The pin holds the lower end of a crane's lift cylinder between two column plates, each 7.94 mm thick, with outer faces 96 mm apart and 30 mm holes. Between them sits a 79 mm eye with a 30 mm bronze bush, 30.00 mm in bore, flush with each end. A keeper plate 4.76 mm thick lies on one outer face, its edge 11.3 mm from the pin's axis; it must stop the pin from turning and from sliding out. The cylinder pushes with up to 51 kN and swings as the boom rises. Fitters must be able to draw the pin by hand tools, outdoors, after years of use. We need 150 a year.

Each end of the pin carries 25.5 kN, and the middle of a bush lies 19.5 mm from the middle of its plate. The bending stress is 25,500 × 19.5 / 2,635 mm³ = 189 MPa, which 42CrMo4 takes easily. That steel can also be hardened where the bushes run. The pin is turned from bar, then ground.

Its diameter is 29.94 mm, for 0.06 mm of play in the bushes. A head 40 mm across and 5 mm thick keeps it from passing right through while the keeper is off. With the keeper on, the head stays at least 0.3 mm clear of its plate: it sits 0.5 mm off, and the keeper stops the pin after 0.2 mm. At the other end it stands 9 mm past the plate.

There a slot is milled across one side, 5.4 mm wide and down to 11 mm from the axis. The keeper's edge lies in it, so one small plate stops both turning and sliding. The slot starts only 0.2 mm inside the plate's outer face, clear of the bushes and the highest bending. A 1 mm chamfer leads the pin in.

The model, in FreeCAD:

```python
"""Foot pin."""

import FreeCAD as App
import Part
from FreeCAD import Vector

COLUMN_WIDTH = 96
PIN_D = 30
PIN_PLAY = 0.06
KEEPER_EDGE = 11
KEEPER_SLOT = (-0.2, 5.2)


def block(x0, x1, y0, y1, z0, z1):
    return Part.makeBox(x1 - x0, y1 - y0, z1 - z0, Vector(x0, y0, z0))


grip = COLUMN_WIDTH

r = (PIN_D - PIN_PLAY) / 2
part = Part.makeCone(19, 20, 1, Vector(0, 0, -5.5)).multiFuse([
    Part.makeCylinder(20, 4, Vector(0, 0, -4.5)),
    Part.makeCylinder(r, grip + 8.5, Vector(0, 0, -0.5)),
    Part.makeCone(r, r - 1, 1, Vector(0, 0, grip + 8)),
]).removeSplitter()
part = part.cut(block(KEEPER_EDGE, PIN_D, -PIN_D, PIN_D, grip + KEEPER_SLOT[0], grip + KEEPER_SLOT[1]))

result = part
Part.show(result)
```
